Each bath of a cleaning line hangs in its frame by a top rim, which also carries two probes. Datum: the middle of the bath, X along the line, Y to the rear.

- Tank, inside: X -300 to 400, Y ±395 mm. The part beyond X = 300 is an overflow that must be open for cleaning.
- Bearers on both sides: inner faces at Y ±400, flat tops from ±404.5 mm. Deck sheets begin at ±426 mm.
- Tanks repeat every 830 mm; the neighbouring rims end at X = -347 and begin at X = 485 mm.
- A basket passes down through X ±275, Y ±335 mm.
- Two M10 probes with sockets 24 mm across, hanging between basket and rear wall.
- Full tank with basket: 4 kN.
- Hot alkali or citric acid, up to 80 °C.
- 108 a year.

The rim is welded to the tank and stands in its vapour, so it is 316, laser-cut from 2.5 mm sheet. It spans X -345 to 483 and Y ±425 mm, which leaves 2 mm to the next rim and 1 mm to the deck sheets.

Each long side carries 2 kN over about 705 mm of wall, 2.8 N/mm. From the wall to the bearer's flat is about 8.5 mm, so bending is 24 N mm per mm of length, or 23 MPa in 2.5 mm sheet. No folded edge is needed.

One opening, 695 x 750 mm, uncovers bath and overflow together. At the rear it stops at Y = 355, 20 mm clear of the basket. That leaves a 40 mm shelf over the bath, where two 10.5 mm holes at Y = 372 hang the probes 23 mm from the wall.

The model, in CadQuery:

```python
"""Tank rim."""

import cadquery as cq

PITCH = 830
TANK_W, TANK_D, TANK_T, WEIR_W = 600, 790, 2.5, 100
BEARER_Y = 425  # from the middle of the bath to a bearer's centre line
PROBE_X, FLOAT_X, PROBE_Y = -100, 100, 372

RIM_X = (-345, PITCH - 347)

opening = (
    cq.Workplane("XY", origin=((WEIR_W - 5) / 2, -20, 0))
    .rect(TANK_W + WEIR_W - 5, TANK_D - 40)
    .extrude(TANK_T)
    .edges("|Z")
    .fillet(5)
)
holes = (
    cq.Workplane("XY")
    .pushPoints([(x, PROBE_Y) for x in (PROBE_X, FLOAT_X)])
    .circle(10.5 / 2)
    .extrude(TANK_T)
)

rim = (
    cq.Workplane("XY", origin=(sum(RIM_X) / 2, 0, 0))
    .rect(RIM_X[1] - RIM_X[0], 2 * BEARER_Y)
    .extrude(TANK_T)
    .cut(opening)  # open over the overflow too, for cleaning
    .cut(holes)
)

result = rim
```
